Please design the cover that closes the front of an indoor breaker round its handle and trip button. It must be finger-safe (IP20) and show the ratings and handle positions. Sizes are in mm: h from the panel, x and u from the case centre, line end +u.

- Main cover: deck at h 58, 50.4 wide; pilot holes for 2.9 tapping screws at x 0, u ±34.6.
- Handle: pivot x −12.5, u 1.2, h 34.5; skirt radius 33.7, 19.8 wide; grip 12.8 × 6.4. Stop it at 25.7° toward the line and 15.4° toward the load, with 100 N applied 50.5 from the pivot.
- Button: x 10.5, u −20.2; diameter 6.5, flange 8.5, flange top at h 65.5.
- Side strip: fills x below −12.7, to h 63 within u ±42.5 and h 67.5 within u ±29.5, but is open round the handle from x −22.9 inward, within u ±23.7. Hold it down. Its tongue, x −23.9 to −22.9, u ±22.4, reaches h 68.5.

We need 200,000 a year.

The handle sets most of this shape. Its window is 15.2 × 33.5 mm at the face, and the window's ends are the handle's stops. They slope less than the grip leans, so the grip lands on the outer edge. At the load end that edge is 37.7 mm from the pivot, measured along the grip, and takes 100 × 50.5 / 37.7 = 134 N. The push runs in the plane of a raised surround, at least 1.7 mm thick there. Underneath, a hollow of 34 mm radius clears the skirt by 0.3 mm.

The surround reaches over the side strip to x −25 and has a groove for its tongue, so it holds the strip down without another screw. The rest continues the strip's two steps.

A 6.8 mm hole passes the button but not its flange. The screw heads seat 2.6 mm deep. Shallow fields take the ratings, and ticks mark the handle positions.

It is injection-moulded in flame-retardant PC, with general walls of 2 mm.

The part in CadQuery (millimetres):

```python
"""Front cover."""

import cadquery as cq

WIDTH = 50.8
PITCH = 25
DRAFT = 0.5
LEFT = -PITCH / 2
DECK, STEP, FACE, RIM = 58, 63, 67.5, 70  # heights of main cover, front cover's two steps and handle surround
WALL = 2
BAY_X = 10.4
UPSTAND_X = 23.9
UPSTAND_U = 23.4
STEP_U, FACE_U, RIM_U, SEAM = 42.5, 29.5, 25.7, 0.2
FRONT_X, RIM_X = 25.1, -0.6
WINDOW_X, WINDOW_U = 7.6, (-11.8, 21.7)
FRONT_SCREW_U, FRONT_SCREW_SEAT = 34.6, 60.4
BUTTON_X = 10.5
BUTTON_U = -20.2
BUTTON_D = 6.5
YOKE = (1.2, 34.5)
SKIRT_R = 33.7
SKIRT_X = 9.9


def block(xs, us, h0, h1, radius=0, taper=DRAFT):
    """A rectangular plan, extruded from h0 and narrowing toward h1."""
    plan = cq.Sketch().rect(abs(xs[1] - xs[0]), abs(us[1] - us[0]))
    if radius:
        plan = plan.vertices().fillet(radius)
    return (
        cq.Workplane("XY", origin=(sum(xs) / 2, sum(us) / 2, h0))
        .placeSketch(plan)
        .extrude(h1 - h0, taper=taper)
    )


def post(places, d, h0, h1, taper=DRAFT):
    """Round posts, extruded from h0 and narrowing toward h1."""
    return (
        cq.Workplane("XY", origin=(0, 0, h0))
        .pushPoints(places)
        .circle(d / 2)
        .extrude(h1 - h0, taper=taper)
    )


def about(middle, half):
    return middle - half, middle + half


def stepped(inset=0):
    """The two steps of the front, over the whole width; with an inset, the hollow under them."""
    xs = about(0, FRONT_X - inset)
    body = block(xs, about(0, STEP_U - inset), DECK, STEP - inset).union(
        block(xs, about(0, FACE_U - inset), DECK, FACE - inset)
    )
    body = (
        body.edges("|X")
        .filter(
            lambda edge: edge.Center().z > (STEP + FACE) / 2 - inset
            or (edge.Center().z > DECK + 1 and abs(edge.Center().y) > FACE_U + 1)
        )
        .fillet(0.8 if inset else 1.3)
    )
    if not inset:
        body = (
            body.faces("<X or >X")
            .edges()
            .filter(lambda edge: edge.Center().z > DECK + 1)
            .fillet(0.7)
        )
    return body


shell, hollow = stepped(), stepped(WALL)
screws = [(0, u) for u in about(0, FRONT_SCREW_U)]

part = shell.intersect(block((LEFT + SEAM, 40), about(0, 50), DECK, RIM))
part = part.union(block((-FRONT_X + 0.1, RIM_X), about(0, RIM_U), FACE, RIM, 2.5))  # handle surround
part = part.faces(">Z").edges().fillet(0.5)

# hollow, up to a drafted wall along the seam
inside = (
    cq.Workplane("XY")
    .box(WIDTH, 100, 100, centered=(False, True, False))
    .rotate((0, 0, 0), (0, 1, 0), DRAFT)
    .translate((LEFT + SEAM + WALL, 0, 0))
)
part = part.cut(hollow.intersect(inside))
part = part.cut(block((-WIDTH, LEFT + 2 * WALL), about(0, RIM_U), DECK, FACE))  # room for the side strip
part = part.cut(
    block((WALL - FRONT_X, RIM_X - WALL), (WALL - RIM_U, WINDOW_U[0] - WALL), DECK, RIM - WALL)
)  # cored
part = part.union(
    block(about(LEFT, WINDOW_X + 1.8), (WINDOW_U[0] - 1.8, WINDOW_U[1] + 1), FACE, DECK + 1)
)  # walls of the window
part = part.union(post(screws, 10, STEP - WALL, DECK))
part = part.cut(
    block((-UPSTAND_X - 0.1, LEFT - BAY_X + 0.3), about(0, UPSTAND_U - 0.8), FACE, FACE + 1.1)
)  # groove for the strip's tongue

skirt_room = (
    cq.Workplane("YZ", origin=(LEFT - BAY_X, 0, 0))
    .moveTo(*YOKE)
    .circle(SKIRT_R + 0.3)
    .extrude(BAY_X + SKIRT_X + 0.4)
)
part = part.cut(skirt_room)

u0, u1 = WINDOW_U
window = (
    cq.Workplane("XY", origin=(LEFT, 0, DECK))
    .moveTo(0, (u0 + 1.4 + u1 - 3.4) / 2)
    .rect(2 * (WINDOW_X - 0.15), (u1 - 3.4) - (u0 + 1.4))
    .workplane(offset=RIM - DECK, origin=(LEFT, 0, DECK))
    .moveTo(0, (u0 + u1) / 2)
    .rect(2 * WINDOW_X, u1 - u0)
    .loft(ruled=True)
)
part = part.cut(window)

part = part.cut(post(screws, 7, STEP, FRONT_SCREW_SEAT, 8))
part = part.cut(post(screws, 3.3, FRONT_SCREW_SEAT, DECK))
part = part.cut(post([(BUTTON_X, BUTTON_U)], BUTTON_D + 0.3, FACE, FACE - WALL, 0))
part = part.cut(block((1.6, 22.6), about(0, RIM_U + 0.2), FACE, FACE - 0.3, 1.5))  # field for the ratings
part = part.cut(block(about(LEFT, WINDOW_X - 0.1), (-22, -14.8), RIM, RIM - 0.3, 1.5))  # field for the current

# ticks of the handle: on, tripped, off
ticks = (
    cq.Workplane("XY", origin=(0, 0, RIM))
    .moveTo(-3, 17.1)
    .rect(0.6, 3.2)
    .moveTo(-3, 10.4)
    .rect(2.4, 0.6)
    .moveTo(-3, -5.5)
    .slot2D(3.3, 2.1, 90)
    .moveTo(-3, -5.5)
    .slot2D(2.3, 1.1, 90)
    .extrude(-0.5)
)
part = part.cut(ticks)

result = part
```
